This part closes the top of a drone's centre frame and carries its batteries. The datum is the aircraft's vertical axis, at the part's underside; y points forward.

Six arm fittings, the first along x and the others every 60°, stand below it. Each has four M3 threads, 100.5 and 123 mm out and 19 mm to either side of its line. From 129 mm out each fitting rises, so there the room ends. At full throttle each fitting pushes inward with 1.9 kN in the part's plane.

Two packs lie on top, 90 × 210 × 65 mm and 2.57 kg each, lengthwise along y, with centres at x = ±46 mm. They cover some of the screws. Two 20 mm straps at y = ±55 mm go round both packs and under the part. The packs must not slide fore and aft at 2 g.

Keep it light. We build 200 a year.

The main load lies in the plane, so flat 6061-T6 sheet of 2.5 mm carries it, laser-cut and anodised. No tooling is needed for 200 a year.

Material stays where force runs: a hexagonal ring 18.5 mm wide, six spokes 10 mm wide toward the centre, and a 48 mm wide pad for each fitting, which ends at 128.5 mm. The rest is cut out. All 24 screw holes are countersunk from above, so that the packs lie on no screw heads.

Two tongues, 46 mm wide, are bent up at the front and back as stops. Their inner faces stand at y = ±106.5 mm, which leaves 1.5 mm for a pad. At 2 g the packs push with 100 N, some 13 mm above the sheet: 1,300 N mm on 48 mm³, or 27 MPa. The inner bend radius is 6.5 mm, since this temper cracks in tight bends.

Side tabs with shallow notches keep the straps at y = ±55 mm.

The model, in CadQuery:

```python
"""Deck. The frame's upper chord. It carries the packs, between two stops."""

import math

import cadquery as cq

CLEAR = {2: 2.4, 2.5: 2.9, 3: 3.4, 4: 4.5}  # clearance holes, by thread
SINK = 2.24  # head of an ISO 10642 screw, in thread diameters
ARMS = 6
FRAME_T, FRAME_R, FRAME_PAD_W, SPOKE_W, FRAME_WINDOW_R = 2.5, 128.5, 48, 10, 80
FRAME_NOTCH_R, FRAME_NOTCH_W = 113, 24  # in the end of each pad, between its two outer screws
ROOT_SCREWS = [(x, y) for x in (100.5, 123) for y in (-19, 19)]
DECK_FLAT = 98.5
PACK_SIZE, PACK_X = (90, 210, 65), 46
GRIP_PAD_T = 1.5
PACK_STOP_W, PACK_STOP_H, PACK_STOP_BEND, PACK_STOP_Y = 46, 22, 6.5, PACK_SIZE[1] / 2 + GRIP_PAD_T  # bent up from the deck's ends, and padded
STOP_PAD_H = PACK_STOP_H - FRAME_T - PACK_STOP_BEND
STRAP_W = 20
STRAP_Y = 55
ARM_TURNS = [cq.Location((0, 0, 0), (0, 0, 1), 360 * k / ARMS) for k in range(ARMS)]
FRAME_SCREWS = [(turn * cq.Location((x, y, 0))).toTuple()[0][:2] for turn in ARM_TURNS for x, y in ROOT_SCREWS]


def hexagon(flat):
    """A plate with a corner on +x, sized by the distance from its centre to a flat."""
    return cq.Workplane("XY").polygon(ARMS, 2 * flat / math.cos(math.pi / ARMS)).extrude(FRAME_T)


def frame_plate(flat):
    """A hexagon with a forked pad for each arm fitting, and windows that leave a ring and six spokes."""
    plate = hexagon(flat)
    pad = cq.Workplane("XY").rect(2 * FRAME_R, FRAME_PAD_W).extrude(FRAME_T).edges("|Z").fillet(4)
    notch = (
        cq.Workplane("XY")
        .center(FRAME_R, 0)
        .rect(2 * (FRAME_R - FRAME_NOTCH_R), FRAME_NOTCH_W)
        .extrude(FRAME_T)
        .edges("|Z")
        .fillet(6)
    )
    spoke = cq.Workplane("XY").rect(2 * FRAME_R, SPOKE_W).extrude(FRAME_T)
    windows = hexagon(FRAME_WINDOW_R)
    for turn in ARM_TURNS[: ARMS // 2]:
        plate = plate.union(cq.Workplane(obj=pad.val().moved(turn)))
        windows = windows.cut(cq.Workplane(obj=spoke.val().moved(turn)))
    for turn in ARM_TURNS:
        plate = plate.cut(cq.Workplane(obj=notch.val().moved(turn)))
    return plate.cut(windows.edges("|Z").fillet(5))


STRAP_X = PACK_X + PACK_SIZE[0] / 2
PACK_STOP_FROM = PACK_STOP_Y - PACK_STOP_BEND

strap_tabs = (
    cq.Workplane("XY")
    .rarray(2 * STRAP_X - 16, 2 * STRAP_Y, 2, 2)
    .rect(22, STRAP_W + 14)
    .extrude(FRAME_T)
    .edges("|Z")
    .fillet(2)
)
strap_slots = (
    cq.Workplane("XY")
    .rarray(2 * STRAP_X + 6, 2 * STRAP_Y, 2, 2)
    .slot2D(STRAP_W + 6, 6, 90)
    .extrude(FRAME_T)
)
stop = (
    cq.Workplane("YZ")
    .moveTo(DECK_FLAT, 0)
    .hLineTo(PACK_STOP_FROM)
    .tangentArcPoint((PACK_STOP_BEND + FRAME_T, PACK_STOP_BEND + FRAME_T))
    .vLine(STOP_PAD_H)
    .hLine(-FRAME_T)
    .vLine(-STOP_PAD_H)
    .tangentArcPoint((-PACK_STOP_BEND, -PACK_STOP_BEND))
    .hLineTo(DECK_FLAT)
    .close()
    .extrude(PACK_STOP_W / 2, both=True)
)

deck = (
    frame_plate(DECK_FLAT)
    .union(strap_tabs)
    .cut(strap_slots)
    .union(stop)
    .union(stop.mirror("XZ"))
    .copyWorkplane(cq.Workplane("XY", origin=(0, 0, FRAME_T)))
    .pushPoints(FRAME_SCREWS)
    .cskHole(CLEAR[3], 2 * 1.5 * SINK, 90)
)

result = deck
```
